Two wells, open to the sea, let sonars down through a survey boat's bottom; a lengthwise wall to port keeps their water out of the fuel bay. Its inner face is 280 mm from the centreline. Measured aft from the stem, it runs between bulkheads at 3,525 and 5,840, and cross walls 25 thick meet it from 4,100, 4,680 and 5,260. Measured up from the keel, it reaches the deck's underside at 1,145. The bottom plating is 97 high at the inner face, 7 more at the after end, and rises outboard at 14.5 degrees. Fore and aft of the wells are dry bays that must drain to and from the fuel bay. The sea may stand 750 high in the wells, and a ledge brings half of each sonar lift's 2.5 kN. The neighbours are polypropylene. Six a year.

This wall is welded on all its edges, so it is polypropylene like its neighbours, cut from 25 mm plate on a CNC router. A laser would melt so thick an edge.

Between cross walls the clear span is 555 mm. The water's head is about 0.65 m, or 6.4 kPa, which gives 0.0064 x 555² / 8 = 246 N mm per mm. Over 25² / 6 = 104 that is 2.4 MPa, which suits a load that never goes away. A lift's share of 1.25 kN is small for a plate over a metre deep.

The lower edge is cut square, to the plating's height at the outboard face. The wedge left under the inner edge is about 6 mm, and the weld bead fills it.

Two 50 mm limber holes serve the dry bays, each 200 mm from an end and so well clear of the wells. Their centres are 180 high. About 50 mm of water therefore stays outboard of the wall before it drains.

CAD program (OpenSCAD, mm):

```openscad
// Port well side.

$fn = 96;

PLATE = 25;  // shell, house, deck and frames
LAND = 30;  // straight between two rolls
MIDSHIP = 5300;
DEADRISE = 14.5;
BOTTOM_AFT = 19800;  // radius of the bottom's roll towards the stern
DECK = 1170;
UNDER_DECK = DECK - PLATE;
HOUSE_WALL = 3500;
ENGINE_WALL = 5840;
WELL_HALF = 280;
GIRDER_OUT = WELL_HALF + PLATE;

LIMBER_RADIUS = 25;
LIMBER_INSET = 200;
LIMBER_Z = 180;
STEPS = 24;
eps = 1;

// Height of the bottom along the girder's outer face: straight, then rolling up aft.
function bottom_z(y) =
    let (run = max(0, y - MIDSHIP - LAND))
    PLATE + GIRDER_OUT * tan(DEADRISE)
    + (BOTTOM_AFT - sqrt(BOTTOM_AFT * BOTTOM_AFT - run * run)) / cos(DEADRISE);

// A buttock: drawn in (y, z), extruded to port.
module along(x, thickness) {
    translate([x, 0, 0])
        rotate([90, 0, 90])
            linear_extrude(thickness)
                children();
}

module girder_view(y0, y1, top) {
    roll_start = MIDSHIP + LAND;
    polygon(concat(
        [[y0, top], [y0, bottom_z(y0)]],
        [for (k = [0 : STEPS])
            let (y = roll_start + (y1 - roll_start) * k / STEPS)
            [y, bottom_z(y)]],
        [[y1, top]]
    ));
}

module port_well_side() {
    y0 = HOUSE_WALL + PLATE;
    difference() {
        along(WELL_HALF, PLATE)
            girder_view(y0, ENGINE_WALL, UNDER_DECK);
        // limber holes
        along(WELL_HALF - eps, PLATE + 2 * eps)
            for (y = [y0 + LIMBER_INSET, ENGINE_WALL - LIMBER_INSET])
                translate([y, LIMBER_Z])
                    circle(r = LIMBER_RADIUS);
    }
}

port_well_side();
```
